A bench machine presses hooks into the end of a flat belt. A folding hoop at its front guides the belt and gives a hand something to lift by.

Sizes are from the hoop's pivot axis, which lies 15 mm above the bench.
- The belt is up to 152 mm wide and 10 mm thick. Its underside runs 41 mm above the axis.
- The base's nose between the legs is 152 mm wide. A shoulder of the base stands 9 mm behind the axis on both sides.
- The pivots are two shoulder screws with 6 mm shoulders. Their heads are 10 mm across and 4.5 mm high, and bear 80.5 mm from the middle, over wave washers 12 mm across.
- Nothing may stand out beyond the base's width of 170 mm.
- The hoop stands upright against a stop and folds forward by about 80° to another.
- Load: the machine's weight, 160 N, lifted at the middle, with knocks.
- 2,000 a year.

Lifting and knocks rule out a brittle material, so the hoop is ductile iron, sand-cast lying flat with 1° of draft, then drilled and enamelled. The legs stand 155 mm apart inside, 3 mm more than the belt. The bar is 7.5 mm thick and 18 mm wide. With 160 N at mid-span and free ends, the bending moment is 160 × 162 / 4 = 6.5 Nm, or roughly 60 MPa at the middle hole. That leaves plenty for shock.

Counterbores 12.5 mm wide sink the washers and screw heads, so that the heads end flush at 170 mm. The back of each leg lies on the base's shoulder when upright. A toe reaches 11 mm below the pivot, further than the 9 mm to that shoulder, so it swings against it and stops the fold. The top bar has five countersunk 5 mm holes at 17 mm pitch.

The model, in CadQuery:

```python
"""Hoop."""

import math
import cadquery as cq

DRAFT = 1  # on all sand castings
BASE_W = 170
HOOP_TOP, HOOP_T, HOOP_W, HOOP_R = 82, 7.5, 18, 15
HOOP_PIVOT = cq.Vector(10, 15)
HOOP_TOE = 11
HOOP_HOLES, HOOP_PITCH, HOOP_PARTING = 5, 17, -7
HOOP_SEAT = 70.5  # x of the shoulder screws' seats
HOOP_RECESS = HOOP_SEAT + 9.3  # x of the wave washers' seats


def arch(plane, radius, bottom):
    """The outline of an arch round the hoop's corner centres."""
    x, z = BASE_W / 2 - HOOP_R, HOOP_TOP - HOOP_PIVOT.y - HOOP_R
    k = radius * math.sqrt(0.5)
    return (
        cq.Workplane(plane)
        .moveTo(-x - radius, bottom)
        .lineTo(x + radius, bottom)
        .lineTo(x + radius, z)
        .threePointArc((x + k, z + k), (x, z + radius))
        .lineTo(-x, z + radius)
        .threePointArc((-x - k, z + k), (-x - radius, z))
        .close()
    )


def hoop_casting():
    """About its pivots."""
    top = HOOP_TOP - HOOP_PIVOT.y
    half = HOOP_W / 2

    # drawn both ways from the parting plane with draft
    hoop = cq.Workplane()
    for s, depth in ((1, half + HOOP_PARTING), (-1, half - HOOP_PARTING)):
        plane = cq.Plane((0, HOOP_PARTING, 0), (s, 0, 0), (0, -s, 0))
        outer = arch(plane, HOOP_R, -20).extrude(depth, taper=DRAFT)
        inner = arch(plane, HOOP_R - HOOP_T, -30).extrude(depth, taper=-DRAFT)
        hoop = hoop.add(outer.cut(inner)) if s == 1 else hoop.union(outer.cut(inner))
    hoop = hoop.faces("|Y").edges().filter(lambda e: e.Center().z > -19).fillet(1.5)

    # the pivot's boss, with tangents to the toe and to the back of the leg
    r = half - 0.7
    toe, back = (HOOP_PARTING, -HOOP_TOE), (half + 1, 12)
    a = math.atan2(-toe[1], -toe[0]) - math.acos(-r / math.hypot(*toe))
    b = math.atan2(back[1], back[0]) - math.acos(r / math.hypot(*back))
    start, middle, end = [(r * math.cos(t), r * math.sin(t)) for t in (a, (a + b) / 2, b)]
    leg = (
        cq.Workplane("YZ")
        .moveTo(half + 1, top + 1)
        .lineTo(-half - 1, top + 1)
        .lineTo(-half - 1, 0.4 - HOOP_TOE)
        .lineTo(*toe)
        .lineTo(*start)
        .threePointArc(middle, end)
        .lineTo(*back)
        .close()
        .extrude(BASE_W, both=True)
    )
    return hoop.intersect(leg)  # the toe stops the folded hoop


hoop = hoop_casting().cut(cq.Workplane("YZ").circle(6.2 / 2).extrude(BASE_W, both=True))
for s in (1, -1):
    recess = cq.Workplane("YZ", origin=(s * HOOP_RECESS, 0, 0)).circle(12.5 / 2).extrude(s * 10)
    hoop = hoop.cut(recess)

hoop = (
    hoop.copyWorkplane(cq.Workplane("XY", origin=(0, 0, HOOP_TOP - HOOP_PIVOT.y)))
    .rarray(HOOP_PITCH, 1, HOOP_HOLES, 1)
    .cskHole(5, 7, 90, depth=12)
)

result = hoop
```
